- Datum: the arm's lift axis, at the joint with the front half. u outward, v down the arm negative, w backward; mm, arm at 0° lift.
- The part: back half of a toy robot's right upper arm, between shoulder armour and elbow.
- Front half: 5.4 bosses end at w = 0 at (−7, −19.5) and (13.5, −3).
- Armour: journal 8.1 at the joint, drafted to 8.3 where the drum turns on it; friction ring, 1.2 squeezed, seated at w = 13.2. A slot ±6.4 wide stops the arm at 70° if its flank runs from (18, −1.5) to (29.6, −14).
- Shoulder stub: a 58° slope from (−14, −12.7) to (−12.6, −10.45) stops the arm at 7°.
- Elbow: pin 3 × 30 at v = −37. Forearm knuckle faces at u = ±8.8, with a ring squeezed to 1.2 on each.
- Forearm heel, 16 wide and 8.3 deep, stops the straight elbow at v = −28.
- Load: 20 N at the fist, 100 beyond the elbow. 60,000 a year.

The hardest case is a fist pushed backward with the elbow straight. The heel then pries at most 8.3 mm from the pin: 20 × 100 / 8.3 = 240 N. The heel bears on the cuff's lower face close to its rear wall, which takes the force.

The same 240 N pulls on the elbow pin, held in the 2 mm inner walls of two cheeks: 240 / (2 × 2 × 3) = 20 MPa. ABS carries that for a moment's abuse.

- **Drum:** 12 mm deep, with an 8.5 mm bore, so the armour squeezes the ring to 1.2 mm.
- **Fin:** ±6 mm thick, it runs in the armour's slot and meets its end at 70°.
- **Cuff:** its upper inner slope is 51°, so it lies flat on the stub's 58° slope at 7° of lift.
- **Cheeks:** inner faces at u = ±10, which sets the elbow rings' squeeze.

The shell is moulded with 2 mm walls and 1 mm inner radii, and its screws sit in wells at the back. Only the fin's inner corners, at 0.3 mm or less, and the roots of the screw sleeves are left sharp.

CAD program (CadQuery, mm):

```python
"""Right upper arm back, drawn flat with u along X, v along Y and w along Z. In the result u runs along -X, v along Z and w along Y."""

import math
import cadquery as cq

WALL = 2
DRAFT = 1
PIN_DRAFT = 0.5
COVE = WALL / 2  # the radius in which walls meet inside
UPPER_ARM = 37
BACK = cq.Plane(origin=(0, 0, 0), xDir=(-1, 0, 0), normal=(0, 1, 0))
FLANK = "ZY"
FAR = 70
BOSS, CLEAR, WELL, SLEEVE, FLOOR = 5.4, 2.8, 5.5, 8.1, 2.0
SPIGOT, LEAD_IN = 1, 0.4  # each boss enters its sleeve so far, and sets the halves to each other; the chamfer at the mouth of a bore


def tan(degrees):
    return math.tan(math.radians(degrees))


def oblong(u0, u1, v0, v1):
    return [(u0, v0), (u1, v0), (u1, v1), (u0, v1)]


def contour(outline, inset, height):
    """The closed wire of an outline (u, v[, corner radius]) at that height, moved in by inset."""
    points = [cq.Vector(p[0], p[1], height) for p in outline]
    hand = math.copysign(1, sum(a.cross(b).z for a, b in zip(points, points[1:] + points[:1])))
    corners = []
    for k, p in enumerate(points):
        a, b = (p - points[k - 1]).normalized(), (points[(k + 1) % len(points)] - p).normalized()
        p = p + cq.Vector(-(a + b).y, (a + b).x, 0) * (hand * inset / (1 + a.dot(b)))
        if len(outline[k]) > 2:
            r, half = max(outline[k][2] - inset * math.copysign(1, hand * a.cross(b).z), 0.3), math.acos(a.dot(b)) / 2
            corners.append((p - a * (r * math.tan(half)), p + (b - a).normalized() * (r * (1 / math.cos(half) - 1)), p + b * (r * math.tan(half))))
        else:
            corners.append((p,))
    edges = []
    for here, there in zip(corners, corners[1:] + corners[:1]):
        if len(here) > 1:
            edges.append(cq.Edge.makeThreePointArc(*here))
        edges.append(cq.Edge.makeLine(here[-1], there[0]))
    return cq.Wire.assembleEdges(edges)


def pad(outline, high, wall=0.0, draft=DRAFT, bevel=0.0):
    """An outline raised to high, leaning in by draft. With wall: the room inside it, open at the base."""
    levels = [(-bool(wall), 0), (high - wall, 0)]
    if bevel:
        cut = max(bevel - 0.6 * wall, 0.3)
        levels[1:] = [(high - wall - cut, 0), (high - wall, cut)]
    wires = [contour(outline, wall + more + h * tan(draft), h) for h, more in levels]
    return cq.Workplane(obj=cq.Solid.makeLoft(wires, True))


def coved(room, radius=COVE):
    """A room that is drawn smaller by radius, grown back with all its edges round, so that the walls about it meet in that radius."""
    shells = room.solids().val().shell([], radius).Shells()
    return cq.Workplane(obj=cq.Solid.makeSolid(max(shells, key=lambda s: s.Area())))


def pin(at, start, end, d, draft):
    """A round pin or hole from one height up to another; d holds at start, and it widens by draft."""
    long = end - start
    return cq.Workplane(obj=cq.Solid.makeCone(d / 2, d / 2 + long * tan(draft), long, cq.Vector(at[0], at[1], start)))


def facet_planes(crest):
    """The facets of the convex body over a crest: normal and distance. Upright ones lean in from the base by the draft."""
    points = [cq.Vector(*p) for p in sorted({(u, v, h) for u, v, high in crest for h in (high, 0)})]
    planes = []
    for i, a in enumerate(points):
        for j, b in enumerate(points[:i]):
            for c in points[:j]:
                across = (b - a).cross(c - a)
                if across.Length < 1e-6:
                    continue
                for n in (across.normalized(), across.normalized() * -1):
                    if not all(n.dot(p - a) < 1e-6 for p in points):
                        continue
                    d = n.dot(a)
                    if -0.5 < n.z < math.sin(math.radians(DRAFT)):
                        n = (cq.Vector(n.x, n.y, 0).normalized() + cq.Vector(0, 0, tan(DRAFT))).normalized()
                        d = max(n.dot(p) for p in points if p.z == 0)
                    if not any((n - m).Length < 1e-5 for m, _ in planes):
                        planes.append((n, d))
    return planes


def faceted(facets, wall=0.0):
    """Angular armour: the convex body within its facets. With wall: the room inside it, open at the base."""
    planes = [(n, d + bool(wall) if n.z < -0.5 else d - wall) for n, d in facets]
    faces = []
    for n, d in planes:
        plane = cq.Plane(origin=(n * d).toTuple(), normal=n.toTuple())
        ring = [plane.toWorldCoords(corner) for corner in oblong(-900, 900, -900, 900)]
        for m, e in planes:
            over, kept = [p.dot(m) - e for p in ring], []
            for k, p in enumerate(ring):
                if over[k] * over[k - 1] < 0 and min(abs(over[k]), abs(over[k - 1])) > 1e-7:
                    kept.append(p + (ring[k - 1] - p) * (over[k] / (over[k] - over[k - 1])))
                if over[k] < 1e-7:
                    kept.append(p)
            ring = kept
        if len(ring) > 2:
            faces.append(cq.Face.makeFromWires(cq.Wire.makePolygon(ring, close=True)))
    return cq.Workplane(obj=cq.Solid.makeSolid(cq.Shell.makeShell(faces)).fix())


ARM_HALF = 12
LIFT_PIN = 8.1
DRUM_R, CUFF_Z, CHEEK_X, ELBOW_R, ELBOW_PIN = 22.5, -28, (10, 17.6), 8.2, 3
FIN = [(18, -1.5), (29.6, -14, 1), (28.8, -18, 1), (14, -20.5), (10, -8)]
FIN_HALF, FIN_WAY = 6, (14, -16.2, 5.4)  # the way joins the rooms of drum, fin and cuff
CUFF = [(-16.1, -11.8, 0), (-16.1, -16.5, 0), (-15.2, CUFF_Z, 0), (17.4, CUFF_Z, 0), (17.4, -16, 0), (-9, -3, 0), (-15.5, -12, 9), (-15, -27.5, 8), (17, -27.5, 7), (17, -17, 7),
        (-10, CUFF_Z, 9), (9, CUFF_Z, 9), (-11, -24, 13), (9, -24, 13), (-11, -19, 13), (9, -17, 13), (-9, -6, 10)]
CUFF_FACETS = facet_planes(CUFF)
UPPER_ARM_SCREWS = [(-7, -19.5), (13.5, -3)]


def barrel(x0, x1, z, r, reach, wall=0.0):
    """Half of a hinge lug about an axis across the arm at the height z; its root runs on to the height reach."""
    r, reach = r - wall, reach - wall
    lug = (
        cq.Workplane(FLANK)
        .moveTo(-r, reach)
        .lineTo(-r, z - 0.01)
        .tangentArcPoint((-0.01, z - r), relative=False)
        .lineTo(0.01, z - r)
        .tangentArcPoint((r, z - 0.01), relative=False)
        .lineTo(r, reach)
        .close()
        .extrude(40, both=True)
    )
    return lug.intersect(pad(oblong(x0, x1, -60, 20), 30, wall=wall, draft=PIN_DRAFT + 0.1))


def upper_arm_bodies(wall=0.0):
    drum = (
        cq.Workplane("XZ")
        .polyline([
            (0, -bool(wall)),
            (DRUM_R - wall, -bool(wall)),
            (DRUM_R - wall - 0.3, ARM_HALF - 1.5 - 0.6 * wall),
            (DRUM_R - 1.8 - 0.6 * wall, ARM_HALF - wall),
            (0, ARM_HALF - wall),
        ])
        .close()
        .revolve(360, (0, 0, 0), (0, 1, 0))
        .intersect(pad([(-11.8, -30), (30, -30), (30, 11.6), (-11.8, 11.6, 11)], 20, wall=wall))
    )
    cheeks = [barrel(s * CHEEK_X[0], s * CHEEK_X[1], -UPPER_ARM, ELBOW_R, -21, wall) for s in (1, -1)]
    return [drum, faceted(CUFF_FACETS, wall), *cheeks]


def fin(wall=0.0):
    return pad(FIN, FIN_HALF, wall=wall, bevel=1)


def upper_arm_skin():
    skin = fin()
    for body in upper_arm_bodies():
        skin = skin.union(body)
    # panel lines
    floor = faceted(CUFF_FACETS, 0.5)
    for x in (-7, -3):
        skin = skin.cut(cq.Workplane().box(0.9, 6, FAR, centered=False).translate((x, -26.5, 0)).cut(floor))
    # recesses in the cheeks
    recess = cq.Workplane().box(4, 8, 12 - (ELBOW_R - 0.6), centered=(True, True, False)).edges("|Z").fillet(1)
    for s in (1, -1):
        skin = skin.cut(recess.translate((s * 13.8, -34.5, ELBOW_R - 0.6)))
    return skin


def upper_arm():
    room = fin(WALL)
    for body in upper_arm_bodies(WALL + COVE):
        room = room.union(coved(body))
    room = room.union(pin(FIN_WAY, -1, FIN_HALF - WALL, FIN_WAY[2], -DRAFT))
    for at in UPPER_ARM_SCREWS:
        room = room.cut(pin(at, -SPIGOT, FAR, SLEEVE, PIN_DRAFT))

    part = upper_arm_skin().cut(room)
    for at in UPPER_ARM_SCREWS:
        # what of the posts stands over the parting
        part = part.union(pin(at, -SPIGOT, 0, SLEEVE, PIN_DRAFT))
    for at in UPPER_ARM_SCREWS:
        part = part.cut(pin(at, FLOOR, FAR, WELL, PIN_DRAFT))
        part = part.cut(cq.Workplane().center(*at).circle(CLEAR / 2).extrude(4))
        part = part.cut(cq.Workplane().center(*at).circle(BOSS / 2 + 0.1).extrude(-2))
        part = part.cut(pin(at, -SPIGOT - 0.1, -SPIGOT + LEAD_IN + 0.1, BOSS + 0.2 + 2 * (LEAD_IN + 0.1), -45))
    part = part.cut(cq.Workplane().circle((LIFT_PIN + 0.4) / 2).extrude(20))

    # the elbow pin and the recesses at its ends
    part = part.cut(cq.Workplane(FLANK, origin=(0, -UPPER_ARM, 0)).circle((ELBOW_PIN + 0.12) / 2).extrude(13, both=True))
    inner = CHEEK_X[1] - 0.8
    for x in (20, -inner):
        part = part.cut(cq.Workplane(FLANK, origin=(x, -UPPER_ARM, 0)).circle(5.5 / 2).extrude(20 - inner))
    return part


result = cq.Workplane(obj=upper_arm().val().moved(cq.Location(BACK)))
```
